A payload frame has to sit on the turning ring of an outdoor slewing drive, and this plate joins them and gives the drive's main seal a surface to run on. Measured from the ring's top face: the payload face is 18 mm up; the seal's lips run on a 316 mm diameter between 7 mm and 14 mm above; below, the ring has a 240 mm bore 16 mm deep and a 292 mm collar 12 mm high carrying a 290 x 3 O-ring, and a fixed lip seal stands up to 18.5 mm below inside the bore. On a 270 mm circle come sixteen M16 payload screws from 11.25 degrees on, two M8 screws at 0 and 180, an 8 mm dowel at 90 and a grease nipple at 202.5; loads reach 338 kN axial, 135 kN radial and 38.7 kN m of torque, on 3,000 a year.

The plate is pressed between payload and ring, so a plain C45 forging is strong enough; it is milled, painted, and ground on the seal land.

It is 18 mm thick at the screws, as the two faces dictate. The M16 screws pass through 18 mm holes into the ring, so the plate carries no payload threads. Two M8 screws in 9 mm deep counterbores hold it when no payload is mounted, with their heads below the face.

A pilot, 0.16 mm under the 240 mm bore and 15 mm deep, centres the plate and with it the seal land. Outside, a skirt reaches 11 mm down over the ring's collar. The O-ring sits in a closed groove in the skirt, 3.8 mm wide and 2.1 mm deep, and keeps water that enters the screw holes away from the gears. A 19 mm hole gives access to the grease nipple. The 222 mm bore leaves the centre open.

The model, in OpenSCAD:

```openscad
// Top plate. z = 0 is the drive's lower mounting face; the ring's top face lies at z = 90, and the payload face at z = 108.

$fn = 96;
eps = 0.01;

HEIGHT = 108;  // between the mounting faces
PILOT_FIT = 0.16;
LEAD_IN = 1;
EDGE = 0.5;
CLEARANCE = 9;  // M8
DRILL_POINT = 118;
PIN_SLIP = 8.1;
PIN_SINK = 9;
BOLTS = 16;
OUTPUT_CIRCLE = 270;
BOLT_PITCH = 360 / BOLTS;
OUTPUT_ANGLES = [for (k = [0 : BOLTS - 1]) (k + 0.5) * BOLT_PITCH];
GEAR_TOP = 90;
COLLAR_D = 292;
SKIRT_BORE = 292.4;
SKIRT_Z = 79;
PLATE_GROOVE_Z = 82;
PLATE_GROOVE_W = 3.8;  // for an O-ring with a 3 mm cord
PLATE_GROOVE_DEPTH = 2.3;
PLATE_D = 316;
PLATE_BORE = 222;
PLATE_BOTTOM = 75;
PLATE_PILOT_D = 240;
PLATE_HOLE = 18;
PLATE_COUNTERBORE = 15;
ACCESS_D = 19;
HOLE_EDGE = 0.4;
PLATE_SCREW_ANGLES = [0, 180];
ACCESS_ANGLE = 9 * BOLT_PITCH;
PLATE_SCREW_Z = 99;
PLATE_DOWEL_ANGLE = 90;
DOWEL_HOLE = 11;

module on_circle(d, angles, z = 0) {
    for (a = angles)
        rotate([0, 0, a]) translate([d / 2, 0, z]) children();
}

// A hole down from z = 0 with a chamfered mouth.
module countersunk_hole(d, depth) {
    rotate_extrude()
        polygon([
            [0, eps], [d / 2 + HOLE_EDGE, eps], [d / 2 + HOLE_EDGE, 0],
            [d / 2, -HOLE_EDGE], [d / 2, -depth], [0, -depth]
        ]);
}

// A blind hole up from z = 0 with its drill point.
module drilled(d, depth, sink) {
    rotate_extrude()
        polygon([
            [0, -eps], [sink / 2, -eps], [sink / 2, 0], [d / 2, (sink - d) / 2],
            [d / 2, depth], [0, depth + d / 2 / tan(DRILL_POINT / 2)]
        ]);
}

module plate_body() {
    bore = PLATE_BORE / 2;
    outside = PLATE_D / 2;
    pilot = (PLATE_PILOT_D - PILOT_FIT) / 2;
    skirt = SKIRT_BORE / 2;
    groove = COLLAR_D / 2 + PLATE_GROOVE_DEPTH;
    low = PLATE_GROOVE_Z;
    high = PLATE_GROOVE_Z + PLATE_GROOVE_W;

    rotate_extrude($fn = 360)
        polygon([
            [bore, PLATE_BOTTOM], [pilot - EDGE, PLATE_BOTTOM], [pilot, PLATE_BOTTOM + EDGE],
            [pilot, GEAR_TOP], [skirt, GEAR_TOP],
            [skirt, high], [groove, high], [groove, low], [skirt, low],
            [skirt, SKIRT_Z + EDGE], [skirt + EDGE, SKIRT_Z], [outside, SKIRT_Z],
            [outside, HEIGHT - LEAD_IN], [outside - LEAD_IN, HEIGHT],
            [bore + EDGE, HEIGHT], [bore, HEIGHT - EDGE]
        ]);
}

difference() {
    plate_body();

    on_circle(OUTPUT_CIRCLE, PLATE_SCREW_ANGLES, HEIGHT) {
        countersunk_hole(PLATE_COUNTERBORE, HEIGHT - PLATE_SCREW_Z);
        translate([0, 0, GEAR_TOP - HEIGHT - 1])
            cylinder(d = CLEARANCE, h = PLATE_SCREW_Z - GEAR_TOP + 2);
    }

    on_circle(OUTPUT_CIRCLE, OUTPUT_ANGLES, HEIGHT)
        countersunk_hole(PLATE_HOLE, HEIGHT - GEAR_TOP + 1);

    on_circle(OUTPUT_CIRCLE, [ACCESS_ANGLE], HEIGHT)
        countersunk_hole(ACCESS_D, HEIGHT - GEAR_TOP + 1);

    on_circle(OUTPUT_CIRCLE, [PLATE_DOWEL_ANGLE], GEAR_TOP)
        drilled(PIN_SLIP, DOWEL_HOLE, PIN_SINK);
}
```
